Spring buffers keep a robot's sliding cover centred sideways. Each buffer is a threaded body, M16 × 1.5 and 70 long, which is screwed in until its tip touches the cover's keel and then locked with a thin nut. We need its holder.

It stands on a 40 mm wide square tube. Taking the tube's top face and centre line as datum, the buffer's axis is level, runs along the tube, 15 above the face and 10 behind the centre line. The buffer pushes back along its axis with 120 N at most. End stops elsewhere take any harder knock.

A beam of the cover slides past 32 above the tube's face. Leave 2 mm under it. Expect damp and wash water. Four per robot, 400 a year.

The load is small: 120 N at 15 mm height is 1.8 N m. The thread and the room settle the shape instead. A plain upright plate, welded to the tube, is enough.

It is 10 mm stainless 304, laser-cut, then drilled and tapped M16 × 1.5. Ten millimetres gives more than six turns of thread, and a flat face for the lock nut.

Above the axis I leave 14 mm, which is 6 mm of metal over the thread. With 15 below, the plate is 29 high and passes 3 mm under the beam. Behind the axis there are 14 mm as well. In front it runs 30, to the tube's front edge, so its foot spans nearly the full 40 mm width. On the keel's side it is welded all along, but on the lock nut's side only over its front 15 mm: the nut is 27.7 across its corners, turns 1.1 mm above the tube and would foul a weld under it. The plate is 44 wide, with 3 mm corners.

CAD program (build123d, mm):

```python
"""Side lug. The origin is on the buffer's axis, 15 above the tube's top face and 10 behind its centre line; x points back, y up and z along the tube."""

from build123d import *

BUFFER_D = 16
DECK_Z = 680
DECK_T = 2
TUBE = 40
PLATE = 10
CARRIER_T = 5
CARRIER_Z = DECK_Z - DECK_T - CARRIER_T
SHOE_T = 12
PAD_T = 10
SHOE_Z = CARRIER_Z - TUBE - SHOE_T
SLIDE_Z = SHOE_Z - PAD_T  # the face that the pads slide on
BEARER_TOP = SLIDE_Z - PLATE
KEEL_Y = 10
KEEL_Z = 616
BUFFER_WALL = 6
CORNER = (Align.MIN, Align.MIN)
left = TUBE / 2 + KEEL_Y
right = BUFFER_D / 2 + BUFFER_WALL
low = KEEL_Z - BEARER_TOP
high = BUFFER_D / 2 + BUFFER_WALL

with BuildPart(mode=Mode.PRIVATE) as piece:
    with BuildSketch():
        with Locations((-left, -low)):
            RectangleRounded(left + right, low + high, 3, align=CORNER)
        Circle(BUFFER_D / 2, mode=Mode.SUBTRACT)
    extrude(amount=PLATE)

result = piece.part
```
